Three live leads leave the back of a motor's winding close to spinning parts. A guard has to wall them off. Datum: motor axis and the rear face of the ring-shaped connection board, z = 0, rearward negative.
- Board: 69 mm bore, 1.6 mm thick, in front of the datum.
- Leads: 1.8 mm thick, rising from the board at radius 37.5.
- Potting resin will cover the board to z -2.4, from radius 34.5 outward; nothing else can hold the guard.
- Fixed brake plate: front face at z -10.6, from radius 21 to 44.
- Three M4 screw heads on that face: 7 mm across, 4 mm high, centred at radius 37.5.
- Turning brake hub: radius 19.5.
- 200 V on the leads, warm, with brake dust; it must insulate and not feed a flame.
- 20,000 a year.

The guard must insulate, stand heat and be cheap in number, so it is moulded in flame-rated PBT with 30% glass.

It is a collar that runs 9.8 mm back from the board and stops 0.8 mm short of the brake plate. That clears the plate at assembly, yet a 1.8 mm lead can't pass. The plate's screw heads reach in to radius 34, and the collar stands inside them with 0.8 mm to spare.

A short pilot centres it in the board's bore with 0.3 mm of play a side and a sloped nose. A rim out to radius 36 lies on the board. It is 1.5 mm thick, so 0.9 mm of resin flows over it and locks it with no screw or clip. The rim ends 0.6 mm inside the leads.

The bore is 31.7 mm in radius, 12 mm clear of the hub. The collar's wall thins from about 1.5 to 1.25 mm as draft, and the mould opens at the rim's face without slides.

The part in CadQuery (millimetres):

```python
"""Lead guard. Its pilot stands in the connection board and its rim in the resin; z = 0 is the board's rear face."""

import cadquery as cq

FRAME_Z = -21.5
FRAME_L = 30
SHEET = 0.35
SHEETS = 64
STACK = SHEET * SHEETS
STACK_Z = FRAME_Z - FRAME_L / 2  # its middle
FLANGE_OUT = 8.8
RING_Z = STACK_Z - STACK / 2 - FLANGE_OUT
RING_BORE_R = 34.5
BOARD_T = 1.6
GUARD_R, GUARD_WALL, GUARD_RIM_R, GUARD_GAP = 33.2, 1.5, 36, 0.8  # a collar from the stator to the brake plate walls the leads off from rotor and hub
BRAKE_Z = -106
BRAKE_L = 24
AIR_GAP = 0.2
ARMATURE_T = 4.8
BRAKE_PLATE_T = 2.8
CARRIER_T = 1.5
LINING_T = 2
POLE_Z = BRAKE_Z + BRAKE_L
DISC_T = CARRIER_T + 2 * LINING_T
SPACER_L = AIR_GAP + ARMATURE_T + DISC_T
BRAKE_PLATE_Z = POLE_Z + SPACER_L


def section(points):
    """The half section (radius, z) of a round piece, through corners (x, y), or (x, y, radius) where they are rounded."""
    corners = [p[:2] for p in points]
    sketch = cq.Sketch().polygon(corners + corners[:1])
    for x, y, radius in (p for p in points if len(p) == 3):
        sketch = sketch.reset().vertices(cq.selectors.NearestToPointSelector((x, y, 0))).fillet(radius)
    return sketch.reset()


GUARD_Z = RING_Z - BOARD_T

end, bore, pilot = BRAKE_PLATE_Z + BRAKE_PLATE_T + GUARD_GAP - GUARD_Z, GUARD_R - GUARD_WALL, RING_BORE_R - 0.3
guard = (
    cq.Workplane("XZ")
    .placeSketch(section([(bore, 0), (pilot - GUARD_WALL, 0), (pilot - GUARD_WALL + 0.05, BOARD_T), (pilot - 0.35, BOARD_T), (pilot - 0.03, BOARD_T - 0.5), (pilot, 0), (GUARD_RIM_R, 0),
                          (GUARD_RIM_R - 0.05, -GUARD_WALL, 0.4), (GUARD_R + 0.05, -GUARD_WALL, 0.6), (GUARD_R - 0.1, end, 0.4), (bore + 0.15, end, 0.4)]))
    .revolve(360, (0, 0, 0), (0, 1, 0))
)

result = guard
```
